Design the piece that holds a robot's tool head to its wrist shelf.

- Datum: the shelf's top face and the flat, upright back face of the tool head's frame.
- Shelf: two M3 threads, 9.5 mm behind the back face and 5 mm either side of the middle.
- Frame: 19 mm wide and 22.5 mm high. It has four M2.5 threads, 8.5 and 14.5 mm above the shelf, 5 mm either side of the middle.
- A straight driver must reach all the screws, those of the frame from behind.
- Load: people lift the robot by the tool head, with 70 N upward, 49 mm ahead of the back face.
- Room: 23 mm behind the back face, and 30 mm in width between the forearm's plates.
- It rides at the end of the arm, so every gram counts.
- 300 a year, indoors.

An L with two 3 mm legs reaches both faces and leaves all the heads open to a straight driver. The foot is 20 mm long, the upright leg covers the frame's 22.5 mm, and both are 19 mm wide like the frame.

The foot is the weak place. 70 N acts 58.5 mm ahead of its screws, which makes 4.1 N m. Two countersinks leave a section modulus of only about 12 mm³ on that line, so the stress reaches about 330 MPa. 6061-T6 would yield at about 275 MPa. 7075-T6 stands about 500 MPa, so the alloy changes and the foot stays thin.

The foot runs 10.5 mm back beyond its screws. That heel presses on the shelf and keeps the pull at about 230 N a screw.

The L is milled from the side in one pass round its section, with a 3 mm radius in the corner. The holes are drilled in a jig.

The model, in CadQuery:

```python
"""Servo angle. x runs forward and y up from the wrist's pivot, z across from the middle; the shelf's top is at y = -3, the frame's back face at x = 43."""

import cadquery as cq

CLEAR = {2: 2.4, 2.5: 2.9, 3: 3.4, 4: 4.5, 5: 5.5, 6: 6.6}
SINK = 6.8  # countersink for M3
SHELF_TOP = -3
CUTTER_R = 3
ANGLE_U, ANGLE_T, ANGLE_SCREW_U, ANGLE_SCREW_Z, SCREW_GAP = 23, 3, 33.5, (5.5, 11.5), 10
FRAME_U = 43
FRAME_W = 19
FRAME_TOP = 19.5

ANGLE_SCREWS = [(s * SCREW_GAP / 2, ANGLE_SCREW_U) for s in (-1, 1)]
FRAME_SCREWS = [(z, s * SCREW_GAP / 2) for s in (-1, 1) for z in ANGLE_SCREW_Z]  # their heads lie behind the angle, where a straight driver reaches them

leg, foot = FRAME_U - ANGLE_T, SHELF_TOP + ANGLE_T

angle = (
    cq.Workplane("XY")
    .polyline([(ANGLE_U, SHELF_TOP), (FRAME_U, SHELF_TOP), (FRAME_U, FRAME_TOP), (leg, FRAME_TOP), (leg, foot), (ANGLE_U, foot)])
    .close()
    .extrude(FRAME_W / 2, both=True)
    .edges("|Z")
    .edges(cq.selectors.NearestToPointSelector((leg, foot, 0)))
    .fillet(CUTTER_R)
)
angle = (
    angle.copyWorkplane(cq.Workplane("ZX", origin=(0, foot, 0)))
    .pushPoints(ANGLE_SCREWS)
    .cskHole(CLEAR[3], SINK, 90)
)
angle = (
    angle.copyWorkplane(cq.Workplane("YZ", origin=(FRAME_U, 0, 0)))
    .pushPoints(FRAME_SCREWS)
    .hole(CLEAR[2.5], ANGLE_T + 1)
)

result = angle
```
